- Gives the nose of a small camera drone a dark, glossy eye on each side. No camera looks through it.
- Sits in a round seat 5.1 mm across and 2.6 mm deep, open to the front.
- A 3.8 mm hole goes on behind the seat and leaves a narrow ledge all round.
- Should stand 1 to 2 mm proud of the seat and look rounded from every side.
- Carries no load beyond knocks and wiping; meets sun, dust and grass.
- Needed: 120,000 a year.

The eye has to look like glass and survive knocks, so I mould it in dark polycarbonate.

It is a round plug of 5 mm, which leaves 0.05 mm all round in the seat for glue. The flat back rests on the ledge and sets the depth. At 4 mm overall it stands 1.4 mm proud. The side runs straight for about half the height, then a 1.6 mm radius leads into a shallow conical crown, so no sharp rim is left to chip or catch.

The gate is on the side, within 1.5 mm of the back face. That part is inside the seat, so the mark is hidden and the visible crown comes clean from the mould. But a gate leaves a stub of 0.1 to 0.2 mm, and the seat has only 0.05 mm to spare all round, so a plug with a plain round side would jam. The side therefore has a flat at the gate, 0.3 mm deep and 1.5 mm high from the back face. A stub of 0.2 mm on it stays within the 5 mm round if the gate is no wider than 1.4 mm. The mould parts level with the flat's upper edge, 1.1 mm inside the seat, because a mould parted at the back face would catch under that edge. Flash on the parting line has to stay under 0.05 mm. Nothing is then wider than the seat, so the piece fits either side at any angle.

The part in FreeCAD (millimetres):

```python
"""Nose lens."""

import math
import FreeCAD as App
import Part
from FreeCAD import Vector

LENS_D = 5
GATE_FLAT = (0.3, 1.5)  # depth, and height from the back face; the mould parts at its upper edge

EDGE_H = 3.3
LENS_H = 4
ROUND_R = 1.6

# the round runs tangent from the side wall into the shallow cone of the front
turn = math.pi / 2 - math.atan2(LENS_H - EDGE_H, LENS_D / 2)
centre = Vector(LENS_D / 2 - ROUND_R, 0, EDGE_H - ROUND_R * math.tan(turn / 2))
start, crest, end = [
    centre + Vector(ROUND_R * math.cos(a), 0, ROUND_R * math.sin(a))
    for a in (0, turn / 2, turn)
]

back = Vector(0, 0, 0)
rim = Vector(LENS_D / 2, 0, 0)
tip = Vector(0, 0, LENS_H)
profile = Part.Wire([
    Part.LineSegment(back, rim).toShape(),
    Part.LineSegment(rim, start).toShape(),
    Part.Arc(start, crest, end).toShape(),
    Part.LineSegment(end, tip).toShape(),
    Part.LineSegment(tip, back).toShape(),
])
part = Part.Face(profile).revolve(Vector(0, 0, 0), Vector(0, 0, 1), 360)

# the gate's stub stays within the round
gate = Part.makeBox(
    LENS_D, 2 * GATE_FLAT[0], 2 * GATE_FLAT[1],
    Vector(-LENS_D / 2, -LENS_D / 2 - GATE_FLAT[0], -GATE_FLAT[1]),
)
part = part.cut(gate)

result = part
Part.show(result)
```
